- Clamps a plastic mast with a survey prism onto a round antenna housing.
- Datum: the housing's upright axis; heights from the underside of the mast's flange.
- Mast flange: 178 outside diameter, with six 2.9 mm tapping screws from below on a 165 circle.
- Antenna housing: a dish of 143 diameter, whose rim has its underside 4 above the datum. Going inward from the rim, that underside falls by 1 in 10 for 4 mm, and there meets the housing's body, 135 across.
- Below the dish the housing narrows to a foot of 80, which is free during assembly.
- Load: 100 N sideways, 148 above the datum.
- Sun and rain, in plain view.
- 150 a year.

The ring has to hook under the dish and be drawn up to the mast, so it goes on over the housing's foot. Its 136 mm bore passes the foot, clears the body under the dish by 0.5 mm a side and still catches 3.5 mm of the dish's rim all round.

The section is a small step. A flat ring, 4 mm thick and 178 mm across, lies 0.5 mm below the mast's flange. A collar on its inner edge rises another 4.5 mm to the dish, with its top sloped to match. Six 3.2 mm holes clear the screws.

The 0.5 mm gap lets the screws pull the collar against the dish first. If the flat ring met the flange just as the collar met the dish, the screws would have no gap to draw up, and a collar printed 0.2 mm low would leave the mast loose. Here such a collar still leaves them 0.3 mm.

The side load gives about 14 N m at the rim, or some 58 N on the most loaded screw. It acts 13 mm outside the middle of the hooked edge and bends a sixth of the ring with about 4 MPa, little for PA12. Screws that close the gap tip the ring by some 2 degrees and squeeze its collar with about 6 MPa, which is little too.

At 150 a year a mould for such a simple ring would not pay, so it is printed from nylon powder. Paint covers the grain and keeps the sun off.

The model, in build123d:

```python
"""Mast ring. The underside of the mast's flange lies at z = 572."""

import math
from build123d import *

DISH_D = 143
DISH_Z = (576, 582)
MAST_FLANGE_D = 178
MAST_FLANGE_Z = (572, 579)
MAST_PCD = 165


def ring_of(count, pcd, start=0):
    return [(pcd / 2 * math.cos(a), pcd / 2 * math.sin(a)) for a in (math.radians(start + 360 * k / count) for k in range(count))]


def outline(points, radius=0):
    """A closed outline; a third number rounds that corner, radius all others."""
    with BuildSketch() as flat:
        with BuildLine():
            Polyline(*[p[:2] for p in points], close=True)
        make_face()
        for point in points:
            if r := point[2] if len(point) > 2 else radius:
                fillet(flat.vertices().sort_by_distance((*point[:2], 0))[0], r)
    face = flat.sketch.face()
    return face if face.normal_at().Z > 0 else -face


def section(points):
    """Half a section of (radius, z), to revolve about z."""
    return Plane.XZ * outline(points)


RIM_SLOPE = 0.1
DRAW_GAP = 0.5  # under the mast's flange, so that the screws pull the collar against the dish first
MAST_RING_Z = MAST_FLANGE_Z[0] - DRAW_GAP - 4

r, dish = MAST_FLANGE_D / 2, DISH_D / 2
with BuildPart() as ring:
    revolve(section([(dish - 3.5, MAST_RING_Z), (r, MAST_RING_Z, 2), (r, MAST_FLANGE_Z[0] - DRAW_GAP), (dish, MAST_FLANGE_Z[0] - DRAW_GAP), (dish, DISH_Z[0]), (dish - 3.5, DISH_Z[0] - 3.5 * RIM_SLOPE)]), Axis.Z)
    with Locations(*[(x, y, MAST_FLANGE_Z[0]) for x, y in ring_of(6, MAST_PCD, 8)]):
        Hole(1.6)

result = ring.part
```
